A child can pull this toy sword out of a small robot's hand and put it back, yet it must stay in while the arm swings. The hand is a fixed claw 12 mm thick. Its five-sided opening has flats 5.8 mm from the centre. One side is open, and the side 144 degrees round from it is the palm, with square edges. The datum is the claw's face on which the sword's guard rests. The robot can carry 10 g in the hand. It should be blunt and some 90 mm long. It is used indoors, and 150 are needed a year.

The claw can't close, so the sword must do the gripping. Its five-sided grip is 17 mm long with 0.1 mm of play on each flat. The flank toward the palm is cut free as a leaf 1.6 mm thick. A pad on it presses on the palm with 0.15 mm of preload, and a square barb, 0.45 mm high, springs out under the claw. Pushing the leaf's end frees it.

Going in, the leaf bends 0.6 mm over about 12 mm: the strain is 1.5 x 1.6 x 0.6 / 12.1² = 1 %. The sword is printed in PLA lying on a flat flank, so the layers run along the leaf.

Solid, its 10 cm³ would weigh over 12 g. Two outlines and a 10 % filling should bring it under 10 g, to be weighed. The blade leans 27 degrees from the grip and ends in a blunt facet.

The part in CadQuery (millimetres):

```python
"""Sword. Five-sided like the claw. It lies on one flank: x along the grip, from the guard's underside."""

from math import cos, radians, sin
import cadquery as cq

SLIP = 0.2
LEAD_IN = 0.4
ARM_T = 12
CLAW_R = 7.2
GRIP_L, GUARD_T, GUARD_PROUD, GUARD_EDGE = 17, 2.5, 1.3, 0.6
GRIP_PLAY = 0.1
GRIP_FLAT = CLAW_R * cos(radians(36)) - GRIP_PLAY  # from the grip's axis to each flank
GRIP_SHIFT = GRIP_PLAY / cos(radians(72))  # its leaf wedges the grip so far toward the claw's opening, between the fingers
LEAF_T, LEAF_SLIT, LEAF_PRELOAD, LEAF_PAD_L, BARB = 1.6, 1.2, 0.15, 2, 0.45
BLADE_L, BLADE_LEAN, BLADE_R, POINT_L, POINT_R = 68, 27, 6.8, 5.5, 1.8


def block(x, y, z):
    """A box between two limits on each axis."""
    size = [abs(limits[1] - limits[0]) for limits in (x, y, z)]
    return cq.Workplane().box(*size, centered=False).translate((min(x), min(y), min(z)))


def about(width, middle=0):
    return middle - width / 2, middle + width / 2


def polar(radius, angle):
    return cq.Vector(radius * cos(radians(angle)), radius * sin(radians(angle)), 0)


def pentagon(radius, lift=None):
    """Stands on one side, on y = 0 unless its centre is lifted."""
    centre = cq.Vector(0, lift or radius * cos(radians(36)), 0)
    return cq.Sketch().polygon([centre + polar(radius, 90 + 72 * i) for i in range(6)])


grip_r = GRIP_FLAT / cos(radians(36))
leaf = cq.Plane(origin=(0, 0, GRIP_FLAT), xDir=(1, 0, 0), normal=(0, sin(radians(18)), cos(radians(18))))
blade = cq.Plane(origin=(GUARD_T, 0, 0), xDir=polar(1, 90 - BLADE_LEAN), normal=polar(1, -BLADE_LEAN))

grip = cq.Workplane("YZ").placeSketch(pentagon(grip_r)).extrude(-GRIP_L).faces("<X").edges().chamfer(LEAD_IN)

shoulder = cq.Workplane(blade).workplane(offset=BLADE_L)
point = shoulder.placeSketch(
    pentagon(BLADE_R),
    pentagon(POINT_R, BLADE_R * cos(radians(36))).moved(cq.Location(cq.Vector(0, 0, POINT_L))),
).loft(ruled=True)
upper = (
    shoulder.placeSketch(pentagon(BLADE_R))
    .extrude(-BLADE_L - BLADE_R)
    .union(point)
    .cut(block((-GRIP_L, GUARD_T), about(4 * CLAW_R), about(4 * CLAW_R)))
)

guard = (
    cq.Workplane("YZ")
    .placeSketch(pentagon(grip_r + GUARD_PROUD / cos(radians(36)), GRIP_FLAT))
    .extrude(GUARD_T)
    .faces(">X")
    .edges()
    .chamfer(GUARD_EDGE)
)

# The flank toward the palm is a leaf: its pad presses on the palm, and its square barb springs out under the claw.
# A push on the leaf's end frees the sword
slit = (
    cq.Workplane(leaf)
    .moveTo(-GRIP_L, GRIP_FLAT - LEAF_T - LEAF_SLIT)
    .rect(GRIP_L, LEAF_SLIT, centered=False)
    .extrude(2 * CLAW_R, both=True)
)
pad, catch, end = GRIP_FLAT + GRIP_PLAY + GRIP_SHIFT * cos(radians(36)) + LEAF_PRELOAD, -ARM_T - SLIP / 2, 2 * LEAD_IN - GRIP_L
spring = (
    cq.Workplane(leaf)
    .workplane(offset=2)
    .polyline([
        (catch + 2 * LEAF_PAD_L, GRIP_FLAT), (catch + LEAF_PAD_L, pad), (catch, pad), (catch, pad + BARB), (catch - BARB, pad + BARB),
        (end, GRIP_FLAT), (end, GRIP_FLAT - LEAF_T), (catch + 2 * LEAF_PAD_L, GRIP_FLAT - LEAF_T),
    ])
    .close()
    .extrude(-CLAW_R)
)

result = (
    grip.union(upper)
    .union(guard)
    .cut(slit)
    .union(spring)
    .cut(block(about(2 * GRIP_L), about(4 * CLAW_R), (-CLAW_R, 0)))
)
```
